When a circuit breaker closes, its actuator's armature rises against this block, and magnets hold it there without current. Heights are from the pole face, upward.

- Armature: 56 x 89 mm, meeting the face flat. The closed gap must stay small and constant for 10,000 landings of about 6 J (estimated); the pull reaches 6,200 N.
- Yokes, left and right: 90 deep. They stand 56 apart from 7 to 28 high, and 64.4 apart below that.
- Flux: 1.5 T over 4,850 mm², half to each yoke.
- Guide: a bought bush, 10 x 12 x 15, from 3 to 18 high, for the armature's rod. It must be square to the face.
- The rod ends in a head 11.5 across, which lies between 20.5 and 24.5 high when the breaker is open.
- Plates at front and back are clamped by M8 bolts 14 high, 20 to each side.
- 1,200 a year.

This block is a magnet pole, an anvil and a bearing housing in one. I make it of solid mild steel, which carries flux well and holds a pressed bush square. It is milled all over, as 1,200 a year need no tool.

The body is 56 x 90 mm and 28 high. The lowest 7 mm widen to 64, and these ledges bear on the yokes from below over 2 x 4 x 90 = 720 mm². They pass the armature's blow straight to the yokes, so the landing isn't left to the bolts.

The bolt holes, 8.4 mm wide, narrow the way for the flux. Beside the middle of each, 20/28 of one side's flux crosses (28 − 8.4) x 90 = 1,764 mm², which gives 1.5 T and is acceptable.

The 12 mm bore goes right through. It holds the bush, and above it leaves room for the rod's 11.5 mm head.

Hard electroless nickel, 25 µm thick, covers the face. It resists the blows and, being non-magnetic, keeps a small constant gap so that the armature can be released.

The model, in OpenSCAD:

```openscad
// Upper pole block. The armature closes flat on its pole face. The hard, non-magnetic nickel on both is the residual gap.

$fn = 96;

SIDES = [-1, 1];
YOKE_LEG = 28;
YOKE_DEPTH = 90;
ARMATURE_X = 28;
BLOCK_LEDGE_X = ARMATURE_X + 4;
BLOCK_LEDGE_H = 7;
BLOCK_TIE_X = 20;
UPPER_BUSH = [10, 12, 15];
TIE_HOLE = 8.4;

// Drawn upside down, about its middle: the pole face is on top, at z = 14, and heights from it run down. The ledges beside it pass the armature's blow to the yokes.
module pole_block(bush_d) {
    difference() {
        union() {
            cube([2 * ARMATURE_X, YOKE_DEPTH, YOKE_LEG], center = true);
            translate([-BLOCK_LEDGE_X, -YOKE_DEPTH / 2, YOKE_LEG / 2 - BLOCK_LEDGE_H])
                cube([2 * BLOCK_LEDGE_X, YOKE_DEPTH, BLOCK_LEDGE_H]);
        }
        cylinder(d = bush_d, h = 2 * YOKE_LEG, center = true);
        for (s = SIDES)
            translate([s * BLOCK_TIE_X, 0, 0])
                rotate([90, 0, 0])
                    cylinder(d = TIE_HOLE, h = 2 * YOKE_DEPTH, center = true);
    }
}

pole_block(UPPER_BUSH[1]);
```
